This part carries the whole inside of a lighting panel: busbars, their insulators and 31 breaker poles, about 12 kg. It hangs upright and is earthed. Positions are from its middle, x across and z up.

- Two brackets behind it take M6 bolts at x ±55, z ±424.
- Insulators sit on its front and take M4 screws from the front at (±74, ±235) and (±36, 305).
- Two rails that hold the breakers' outer ends stand inside its long edges. They are threaded M4, at z 0 and ±180, 11 mm forward of its back.
- Four supports for a front shield lie against its outer sides, 172 mm apart. Their M4 screws enter from outside at z ±375 and ±397, also 11 mm forward. These screws must earth the shield.
- The box's back wall is 6.7 mm behind it.
- Dry indoor air. 3,000 a year.

Rails and supports need upright faces along both edges, so the pan is a channel: 172 mm wide, 874 mm long, with flanges 20 mm high. The flanges also stiffen it against the weight it carries. Two bends make it from one sheet of 1.2 mm galvanised steel, punched on a turret; 3,000 a year would not repay a die of this length.

The screws for insulators and supports need thread in thin sheet. A plain 1.2 mm hole gives M4 less than two threads. Extruded collars 2.5 mm long give three and a half, enough to clamp and to earth the shield. Those in the floor stand 1.3 mm out behind, well within the 6.7 mm to the box.

The rails bring their own thread, so their holes in the flanges are plain, 4.5 mm. The bracket holes are 6.6 mm. The ends run 13 mm past these, which leaves 9.7 mm of steel beyond each hole.

The part in OpenSCAD (millimetres):

```openscad
// Pan. Bases and deadfront supports are screwed into collars, whose three and a half threads also bond the deadfront.

$fn = 96;

SIDES = [-1, 1];
M4 = 4;
M6_HOLE = 6.6;
COLLAR_THREAD_L = 2.5;
CLEAR_D = 4.5;
BRACKET_BOLT_X = 55;
BRACKET_BOLT_Z = 424;
PAN_W = 172;
PAN_L = 874;
PAN_T = 1.2;
PAN_FLANGE = 20;
PAN_SCREW_UP = 11;
RAIL_SCREW_PITCH = 180;
SUPPORT_SCREW_PITCH = 22;
BASE_Z = 235;
BASE_SCREW_X = 74;
NEUTRAL_Z = 305;
NEUTRAL_BASE_SCREWS = [for (side = SIDES) [side * 36, 0]];
DEADFRONT_SCREW_Z = 386;
eps = 0.01;

BASE_SCREWS = concat(
    [for (end = SIDES, side = SIDES) [side * BASE_SCREW_X, end * BASE_Z]],
    [for (p = NEUTRAL_BASE_SCREWS) [p[0], NEUTRAL_Z + p[1]]]
);
RAIL_SCREWS_Z = [for (k = [-1, 0, 1]) RAIL_SCREW_PITCH * k];
SUPPORT_SCREWS_Z = [for (end = SIDES, k = SIDES) end * DEADFRONT_SCREW_Z + k * SUPPORT_SCREW_PITCH / 2];

// A rectangle below the x axis, with its two top corners rounded.
module rounded_top(w, h, r) {
    hull() {
        for (side = SIDES)
            translate([side * (w / 2 - r), -r]) circle(r);
        translate([-w / 2, -h]) square([w, h - r]);
    }
}

// The section of the bent sheet.
module pan_section() {
    difference() {
        rounded_top(PAN_W, PAN_FLANGE, 2 * PAN_T);
        translate([0, -PAN_T]) rounded_top(PAN_W - 2 * PAN_T, PAN_FLANGE, PAN_T);
    }
}

// A rim that is extruded down from sheet t thick, to lengthen the thread.
module collar(t, d) {
    translate([0, 0, -COLLAR_THREAD_L])
        cylinder(h = COLLAR_THREAD_L - t / 2, r = (d + t) / 2);
}

// The tapped hole through a collar.
module collar_hole(d) {
    translate([0, 0, -COLLAR_THREAD_L - eps])
        cylinder(h = COLLAR_THREAD_L + 2 * eps, r = d / 2);
}

module at_collars() {
    for (p = BASE_SCREWS)
        translate([p[0], -PAN_T, p[1]]) rotate([90, 0, 0]) children();
    for (side = SIDES, z = SUPPORT_SCREWS_Z)
        translate([side * PAN_W / 2, -PAN_SCREW_UP, z]) rotate([0, 90 * side, 0]) children();
}

module pan() {
    difference() {
        union() {
            linear_extrude(PAN_L, center = true) pan_section();
            at_collars() collar(PAN_T, M4);
        }
        at_collars() collar_hole(M4);
        for (x = SIDES, z = SIDES)
            translate([x * BRACKET_BOLT_X, eps, z * BRACKET_BOLT_Z])
                rotate([90, 0, 0])
                    cylinder(h = PAN_T + 2 * eps, r = M6_HOLE / 2);
        for (z = RAIL_SCREWS_Z)
            translate([0, -PAN_SCREW_UP, z])
                rotate([0, 90, 0])
                    cylinder(h = PAN_W + 2 * eps, r = CLEAR_D / 2, center = true);
    }
}

pan();
```
